This is the piece from which everything in a garden wind chime hangs. Datum is the centre of its underside. Four 1.2 mm cords come down from a point 78 mm above the datum and reach the piece on a radius of 53 mm, 90° apart; each pulls up to 20 N and ends below in a 4 mm knot. Eight wire staples, driven 12 mm up into the underside, hold the cord for eight tubes. They sit on a radius of 57.4 mm, 45° apart, the first 22.5° from a hanger cord. At the centre a tubular rivet with a 3 mm barrel guides another cord, which may be tugged with 20 N. The tubes below reach out to a radius of 63 mm and should be sheltered. The piece lives in sun and rain, may be at most 160 mm across, and should have a dark wood colour. The yearly need is 20,000.

Staples need something they can be driven into and that grips them, so the piece is solid hardwood: acacia, routed from planed board, sanded and varnished. At 19 mm thick it leaves about 7 mm of wood above the staple points.

The 140 mm diameter overhangs the tubes by 7 mm. A 12 mm radius arc forms the rim, within reach of a stock round-over cutter worked from both faces.

Each hanger cord passes through a 2 mm hole that a 4 mm knot cannot enter. The cord arrives at a slant, so the upper mouth is rounded to a 2 mm radius to spare the braid. Below, a recess 6 mm wide and 6 mm deep hides the knot, with 13 mm of wood above it. At 20 N the knot presses on its shoulder with about 2 MPa.

The centre hole is 3.2 mm, an easy fit for the rivet. The staples get no pilot holes.

The model, in CadQuery:

```python
"""Top, about its middle plane: the origin is 9.5 mm above the datum, the centre of the underside."""

from math import sqrt
import cadquery as cq

TUBE_CIRCLE_R = 53
FIRST_TUBE = -70
TOP_D, WOOD_T, RIM_R = 140, 19, 12
LEGS, CORD_HOLE_D = 4, 2
LEG_MOUTH_R = 2
RECESS_D, RECESS_DEPTH = 6, 6  # in the underside, for the hanger legs' knots
EYELET_HOLE_D = 3.2


def wooden_disc(diameter):
    """A disc about its middle plane, with a bulging rim."""
    flat_r = diameter / 2 - RIM_R + sqrt(RIM_R**2 - (WOOD_T / 2) ** 2)
    return (
        cq.Workplane("XZ")
        .moveTo(0, -WOOD_T / 2)
        .lineTo(flat_r, -WOOD_T / 2)
        .threePointArc((diameter / 2, 0), (flat_r, WOOD_T / 2))
        .lineTo(0, WOOD_T / 2)
        .close()
        .revolve(360, (0, 0, 0), (0, 1, 0))
    )


underside = cq.Workplane("XY", origin=(0, 0, -WOOD_T / 2))
upper_side = cq.Workplane("XY", origin=(0, 0, WOOD_T / 2))

top = (
    wooden_disc(TOP_D)
    .copyWorkplane(underside)
    .polarArray(TUBE_CIRCLE_R, FIRST_TUBE, 360, LEGS)
    .circle(RECESS_D / 2)
    .cutBlind(RECESS_DEPTH)
    .copyWorkplane(upper_side)
    .polarArray(TUBE_CIRCLE_R, FIRST_TUBE, 360, LEGS)
    .hole(CORD_HOLE_D)
)
top = top.faces(">Z").edges(cq.selectors.RadiusNthSelector(0)).fillet(LEG_MOUTH_R)
top = top.copyWorkplane(upper_side).pushPoints([(0, 0)]).hole(EYELET_HOLE_D)

result = top
```
